- Purpose: close the service opening in the top of a robot's elbow casting, through which a technician reaches the cable clip and a belt drive.
- Opening: 48 mm wide, from 18 to 216 mm along the casting, measured from the elbow's axis.
- Seat: one flat, faced surface round the opening, at least 86 mm wide, ending at 237 mm.
- Threads in the seat: six M4, 31 mm to each side of the middle, at 10, 112 and 224 mm.
- Sealing: IP40, with liquid gasket.
- Load: a hand leaning on it, about 200 N.
- Mass counts, as the arm carries it.
- It is taken off by hand and has no sharp edges.
- Number: 400 a year.

Everything lies in one plane, so a flat sheet is enough and no pattern or bending is needed. I cut it by laser from 2 mm aluminium 5052-H32, which keeps it near 95 g, then tumble it to take off the edges before painting.

The outline is 76 x 230 mm with 8 mm corners. It overlaps the opening by 14 mm at the sides and 16 mm at the ends, which gives the gasket a broad band and leaves 7 mm or more from each screw's centre to the edge.

The six holes are 4.5 mm, so they take up the spread of the tapped holes. Screws stand at most 112 mm apart along each side, close enough for a 2 mm sheet to hold the gasket down between them.

CAD program (build123d, mm):

```python
"""Elbow lid."""

import math
from collections import namedtuple
from build123d import *

LEAD = 0.5  # lead-in chamfer of seats and spigots
PITCH = {3: 0.5, 4: 0.7, 5: 0.8, 6: 1, 8: 1.25, 10: 1.5, 12: 1.75}
TAP_DRILL = {3: 2.5, 4: 3.3, 5: 4.2, 6: 5, 8: 6.8, 10: 8.5, 12: 10.2}
CLEAR = {3: 3.4, 4: 4.5, 5: 5.5, 6: 6.6, 8: 9, 10: 11, 12: 14}


def point(axis, level, a=0, b=0):
    return Vector({"X": (level, a, b), "Y": (a, level, b), "Z": (a, b, level)}[axis[-1]])


def sign(side):
    return -1 if side[0] == "-" else 1


def spot(side, level, a=0, b=0):
    """A place on the face that looks toward side ("-Y"), with its z pointing out of the face."""
    return Location(Plane(point(side, level, a, b), x_dir=(0, 1, 0) if side[1] == "X" else (1, 0, 0), z_dir=point(side, sign(side))))


def grid(first, second):
    return [(a, b) for a in first for b in second]


def both(value, about=0):
    return (about - value, about + value)


def oblong(a0, a1, b0, b1, r):
    return [(a0 + r, b0 + r, r), (a1 - r, b0 + r, r), (a1 - r, b1 - r, r), (a0 + r, b1 - r, r)]


def inset(outline, by):
    return [(a, b, r - by) for a, b, r in outline]


def arcs(outline):
    """An outline is a list of circles (a, b, radius) with a string drawn round them; this gives the start, middle and end of the string's arc on each circle."""
    def normal(c0, c1):
        return math.atan2(c1[1] - c0[1], c1[0] - c0[0]) - math.acos((c0[2] - c1[2]) / math.dist(c0[:2], c1[:2]))
    for before, (a, b, r), after in zip(outline[-1:] + outline[:-1], outline, outline[1:] + outline[:1]):
        start, end = normal(before, (a, b, r)), normal((a, b, r), after)
        sweep = (end - start) % math.tau - (math.tau if r < 0 else 0)
        yield [(a + r * math.cos(start + f * sweep), b + r * math.sin(start + f * sweep)) for f in (0, 0.5, 1)]


def loop(outline, axis="Z", level=0):
    if len(outline) == 1:
        a, b, r = outline[0]
        return Wire.make_circle(r, Plane(spot("+" + axis[-1], level, a, b)))
    spans, edges = [[point(axis, level, *p) for p in arc] for arc in arcs(outline)], []
    for arc, following in zip(spans, spans[1:] + spans[:1]):
        if (arc[0] - arc[2]).length > 1e-6:
            edges.append(Edge.make_three_point_arc(*arc))
        edges.append(Edge.make_line(arc[2], following[0]))
    return Wire(edges)


def prism(outline, axis, start, end):
    return Solid.extrude(Face(loop(outline, axis, start)), point(axis, end - start))


def rod(d, axis, start, end, at=(0, 0)):
    return prism([(*at, d / 2)], axis, start, end)


def tapered(outline, axis, levels, edges=()):
    """A body through (level, inset) stations; edges are (level, fillet radius)."""
    body = Solid.make_loft([loop(inset(outline, by), axis, level) for level, by in levels], ruled=True)
    way = {"X": Axis.X, "Y": Axis.Y, "Z": Axis.Z}[axis[-1]]
    for level, radius in edges:
        body = body.fillet(radius, body.faces().filter_by(way).filter_by_position(way, level - 0.01, level + 0.01)[0].edges())
    return body


Facing = namedtuple("Facing", "side level outline over band", defaults=(5, 0))  # an open face; band: only a rim so wide is metal
Seat = namedtuple("Seat", "side level outline over band", defaults=(5, 0))  # a sunk face with walls
BackFace = namedtuple("BackFace", "side level d over")  # faced through a bore, from the side that it looks away from
Bore = namedtuple("Bore", "side top depth d cored at lead", defaults=(0, (0, 0), LEAD))  # cored: the diameter as cast
Drilled = namedtuple("Drilled", "side top d at depth")
Reamed = namedtuple("Reamed", "side top d at depth through", defaults=(False,))  # H7
Track = namedtuple("Track", "side top depth radius width half")  # a slot round Z, half degrees to each side of x
Sunk = namedtuple("Sunk", "side level d at over")  # a counterbore or spot face down to level


def tap_hole_depth(cut):
    return cut.depth + (0 if cut.through else 4 * PITCH[cut.m])


def track_loop(cut):
    first, middle, last = (Pos(0, 0, cut.top - cut.depth) * Rot(0, 0, angle) * Pos(cut.radius, 0) for angle in (-cut.half, 0, cut.half))
    h = cut.width / 2
    spans = [[first * Pos(h, 0), middle * Pos(h, 0), last * Pos(h, 0)], [last * Pos(h, 0), last * Pos(0, h), last * Pos(-h, 0)],
             [last * Pos(-h, 0), middle * Pos(-h, 0), first * Pos(-h, 0)], [first * Pos(-h, 0), first * Pos(0, -h), first * Pos(h, 0)]]
    return Wire([Edge.make_three_point_arc(*[place.position for place in span]) for span in spans])


def cutters(cut):
    s, side = sign(cut.side), cut.side
    if isinstance(cut, Track):
        return [Solid.extrude(Face(track_loop(cut)), (0, 0, cut.depth + 1))]
    if isinstance(cut, (Facing, Seat)):
        return [prism(inset(cut.outline, -6 * isinstance(cut, Facing)), side, cut.level, cut.level + s * cut.over)]
    if isinstance(cut, BackFace):
        return [rod(cut.d, side, cut.level, cut.level - s * cut.over)]
    if isinstance(cut, Bore):
        lead = [(cut.top - s * cut.lead, 0), (cut.top, -cut.lead), (cut.top + s * 0.01, -cut.lead)] if cut.lead else [(cut.top + s * 0.01, 0)]
        return [tapered([(*cut.at, cut.d / 2)], side, [(cut.top - s * cut.depth, 0), *lead])]
    if isinstance(cut, Sunk):
        return [rod(cut.d, side, cut.level, cut.level + s * cut.over, at) for at in cut.at]
    if isinstance(cut, Drilled):
        return [rod(cut.d, side, cut.top + s, cut.top - s * cut.depth, at) for at in cut.at]
    if isinstance(cut, Reamed):
        pilots = [rod(cut.d - 0.2, side, cut.top - s * cut.depth, cut.top - s * (cut.depth + 1), at) for at in cut.at if not cut.through]
        return cutters(Drilled(*cut[:5])) + pilots
    holes = [rod(cut.m, side, cut.top + s, cut.top - s * cut.depth, at) for at in cut.at]
    return holes + [rod(TAP_DRILL[cut.m], side, cut.top - s * cut.depth, cut.top - s * tap_hole_depth(cut), at) for at in cut.at if not cut.through]


def machine(cuts):
    """Cuts faces, seats, bores and holes into the part that is being built."""
    for cut in cuts:
        add(cutters(cut), mode=Mode.SUBTRACT)


Plate = namedtuple("Plate", "outline thickness windows cuts", defaults=((), ()))


def holes(d, places):
    return [[(a, b, d / 2)] for a, b in places]


LID_OUTLINE, LID_T = oblong(*both(38), 2, 232, 8), 2
LID_SCREWS = grid(both(31), (10, 112, 224))
LID = Plate(LID_OUTLINE, LID_T, holes(CLEAR[4], LID_SCREWS))
piece = LID

with BuildPart() as part:
    extrude(Face(loop(piece.outline), [loop(window) for window in piece.windows]), piece.thickness, dir=(0, 0, 1))
    machine(piece.cuts)

result = part.part
```
